- Job: one of the rails between which a crawler track's idler slides when a stone in the chain pushes it back.
- Datum: the idler's axle at rest; "aft" is along the slide.
- The sliding block is 150 long (75 each way), 110 high and 45 wide. Its outer face runs 2.5 from the frame's side plate, to which the guide is joined. One guide lies above the block and one below.
- Motion: 50 aft in recoil; chain wear slowly takes the block forward, by 65 at most, where the slots in the side plates stop it.
- Load: in a bump, 46 kN upward from the block on one upper guide.
- Room: the idler's fork arms begin 120 inboard of the side plate.
- The block is pushed in from the front during assembly.
- Sea water, sand, grease.
- 32 a year.

The guide is a shelf that stands out from the side plate, so its root bending sets the thickness. The block bears from 2.5 to 45 mm out, on average 24 from the root. Counting only the 150 mm under the block, 46 kN × 24 / (150 × 12.7²/6) gives 274 MPa in 12.7 mm plate. Plate of 9.5 mm would see 486 and yield, as S355 does at 355. A reach of 45 mm covers nearly the whole block and stays far from the fork arms.

It runs from 110 ahead of the axle to 200 behind. The block's front edge can creep 35 forward before it overhangs the guide's end, and in full recoil its rear edge is still 75 inside. The front inner corner is cut back, 25 by 20, so there the block overhangs after 15. At the full 65 of wear it overhangs the end by 30 and has only 120 mm of guide over it; the same sum then gives 342 MPa, only just under yield.

One flat profile, cut from S355 plate and welded along its straight edge, serves above and below, left and right.

CAD program (OpenSCAD, mm):

```openscad
// Idler guide.

$fn = 96;

T13 = 12.7;

linear_extrude(height = T13, center = true)
    polygon([[0, -110], [20, -110], [45, -90], [45, 200], [0, 200]]);
```
